The front end of a drone's motor housing is open and needs a streamlined cover that keeps out rain and the wash of the rotors. The housing is a hollow section 128 mm wide and about 128 mm high, with corners of 32 mm radius; its top and bottom slope by 3.5°, so that one side is 120 mm high and the other 136 mm. Four M4 threads in its end face lie 34 mm to each side of the centre and 55 mm above and below it. A 60 mm tube sticks out of the face by 5 mm. Cruise is at 33 m/s, and the air presses with little more than 10 N. The cover must come off with a straight key from the front; 80 a year.

With so little load, the shape is all that matters: it has to start as the housing's sloped, rounded square and end in a round tip. PA12 printed with a 1.5 mm wall does that without a tool, and paint seals it.

The cone is 136 mm long. It leaves the housing almost parallel, so there is no step in the flow, and closes in a blunt tip. Inside it is hollow, which clears the end of the tube.

The screws are the difficulty. They lie inside the outline, under a skin that curves in over them, and a key has to reach them straight from the front. So a flute runs forward from each screw for 100 mm. At the screw it is 15 mm wide in the skin and 11 mm across the screw's axis, room for the 7 mm head and the key, and it narrows until it runs out in the skin. Each head bears on a floor 2 mm thick.

The model, in build123d:

```python
"""Nose cone."""

import functools
import math
from build123d import *

SLIP = 0.3
PRINT_WALL = 1.5
SEAM = 0.5
BOOM_D = 60
MOUNT_L = 160
MOUNT_HALF = 64
MOUNT_CORNER = 32
CANT = 3.5
CONE_BOLT = (34, 55)
CONE_L, NOSE_CONE_L, CONE_LUG = 138, 136, 2
NOSE_CONE_ROWS = ((0, MOUNT_HALF, 0), (26, 62, 0.15), (52, 56.5, 0.35), (78, 47.5, 0.55), (102, 35.5, 0.75), (120, 23.5, 0.9), (131, 12.5, 1), (NOSE_CONE_L, 3, 1))
NOSE_FLUTE_L = 100
FLUTE = (7.5, 15)
FLUTE_END = (3.5, 6)
FLUTE_ROOM = 5
CHEEK_ROWS = ((-18, 83, 53), (-4, 81, 52), (12, 73, 50), (34, 52, 42))  # y, half width, half height of the bulges on a flared cone; the nose cone has none


def corners(x, y, z=0):
    return [Pos(i * x, j * y, z) for i in (1, -1) for j in (1, -1)]


def rise(angle):
    return math.tan(math.radians(angle))


FLIP = Rot(180, 0, 0)
ALONG = Rot(-90, 0, 0)


def blend(rows, at, scale=lambda v: v):
    """The row at that station, on curves that pass through the given rows and never overshoot them."""
    knots, s = [scale(r[0]) for r in rows], scale(at)
    rates = [[(v - u) / (t1 - t0) for u, v in zip(a[1:], b[1:])] for a, b, t0, t1 in zip(rows, rows[1:], knots, knots[1:])]
    slopes = [rates[0], *([2 * p * q / (p + q) if p * q > 0 else 0 for p, q in zip(a, b)] for a, b in zip(rates, rates[1:])), rates[-1]]
    k = min(max(sum(t <= s for t in knots) - 1, 0), len(rows) - 2)
    h = knots[k + 1] - knots[k]
    t = (s - knots[k]) / h
    return [(1 + 2 * t) * (1 - t) ** 2 * a + t * (1 - t) ** 2 * h * p + t * t * (3 - 2 * t) * b + t * t * (t - 1) * h * q for a, b, p, q in zip(rows[k][1:], rows[k + 1][1:], slopes[k], slopes[k + 1])]


def spaced(a, b, count):
    return [a + (b - a) * k / (count - 1) for k in range(count)]


def loop(points):
    return Wire([Edge.make_spline([Vector(p) for p in points], periodic=True, parameters=list(range(len(points) + 1)))])


def oval_points(y, half, below, above, full_below=2, full_above=2, count=28):
    """A section across Y; fullness 2 is an ellipse, 6 nearly square."""
    points = []
    for k in range(count):
        c, s = math.cos(math.tau * (k + 0.5) / count), math.sin(math.tau * (k + 0.5) / count)
        high, n = (above, full_above) if s > 0 else (below, full_below)
        r = (abs(c) ** n + abs(s) ** n) ** (-1 / n)
        points.append(Vector(half * r * c, y, high * r * s))
    return points


def oval(*sizes):
    return loop(oval_points(*sizes))


def bored(holes):
    """Cutters for holes given as (place, diameter, depth); a hole runs down the place's Z."""
    return [Solid.make_cylinder(d / 2, depth, Plane(place * FLIP)) for place, d, depth in holes]


CLEAR = {3: 3.4, 4: 4.5, 5: 5.5, 6: 6.6, 8: 9}


def roof_at(x):
    return MOUNT_HALF - x * rise(CANT)


@functools.cache
def housing_outline(wall=0.0, roof=0.0):
    """Both halves of a motor housing across: X outboard, Y up."""
    with BuildSketch() as outline:
        x = MOUNT_HALF - wall
        Polygon((x, roof_at(x) - roof), (-x, roof_at(-x) - roof), (-x, roof - roof_at(-x)), (x, roof - roof_at(x)), align=None)
        fillet(outline.vertices(), MOUNT_CORNER - wall)
    return outline.face()


CONE_SCREWS_AT = [ALONG * p for p in corners(*CONE_BOLT, CONE_LUG)]


def rim_reach(way):
    """How far the housing's outline lies that way, in half widths."""
    return housing_outline().outer_wire().intersect(Edge.make_line((0, 0), way * 120)).vertices()[0].center().length / MOUNT_HALF


def cone_body(rows, wall=0.0):
    """From the housing's outline at Y = 0 to a round end, inset by a wall."""
    ways = [Vector(math.cos(t), math.sin(t)) for t in spaced(0, math.tau, 41)[:-1]]
    reach = [rim_reach(way) for way in ways]
    wires = []
    for k, (y, radius, round_) in enumerate(rows):
        slope = math.atan2(rows[k - 1][1] - radius, y - rows[k - 1][0]) if 0 < k < len(rows) - 1 else math.pi / 2 * (k > 0)
        back = wall * (math.sin(slope) if k else 0.4)
        inset = wall * (math.cos(slope) if radius < BOOM_D / 2 or k < len(rows) - 1 else 0.8)
        wires.append(loop([(w.X * size, y - back, w.Y * size) for w, r in zip(ways, reach) for size in [radius * (r + (1 - r) * round_) - inset]]))
    return Solid.make_loft(wires)


def flutes(rows, length, wall=0.0):
    """A groove from each screw's seat, which runs out in the cone's skin; grown by a wall."""
    grooves = []
    for screw in (Vector(p.position.X, p.position.Z) for p in CONE_SCREWS_AT):
        way, wires = screw.normalized(), []
        reach = rim_reach(way)
        depth = MOUNT_HALF * reach - screw.length + FLUTE_ROOM
        for part in spaced(0, 1, 5):
            radius, round_ = blend(rows, part * length)
            wide, high = (a + (b - a) * part for a, b in zip(FLUTE, FLUTE_END))
            middle = way * (radius * (reach + (1 - reach) * round_) - depth * (1 - part) + SEAM * part + high)
            plane = Plane((middle.X, part * length or (-1 if wall else CONE_LUG), middle.Y), x_dir=(way.X, 0, way.Y), z_dir=(0, 1, 0))
            wires.append(Wire([Edge.make_ellipse(high + wall, wide + wall, plane)]))
        grooves.append(Solid.make_loft(wires))
    return grooves


def cheeks(wall=0.0):
    return Solid.make_loft([oval(max(y, CHEEK_ROWS[0][0] + wall), half - 1.3 * wall, high - wall, high - wall, 3, 3) for y, half, high in CHEEK_ROWS])


def cone(rows, flute, bore, flared=False):
    outer, room = ([cone_body(rows, wall), *([cheeks(wall)] if flared else [])] for wall in (0, PRINT_WALL))
    room, grooves = [body.cut(*flutes(rows, flute, PRINT_WALL)) for body in room], flutes(rows, flute)
    holes = [(p * Pos(0, 0, 1), CLEAR[4], CONE_LUG + 2) for p in CONE_SCREWS_AT]
    if bore:
        holes.append((Pos(0, CONE_L + 1, 0) * ALONG, bore, 8))
    if flared:
        room.append(Solid.extrude(Plane.XZ * housing_outline(-SLIP, -SLIP), (0, -MOUNT_L, 0)))
    with BuildPart() as part:
        for body in outer:
            add(body)
        for cutter in (*room, *grooves, *bored(holes)):
            add(cutter, mode=Mode.SUBTRACT)
    return part.part


@functools.cache
def make_nose_cone():
    return cone(NOSE_CONE_ROWS, NOSE_FLUTE_L, 0)


result = make_nose_cone()
```
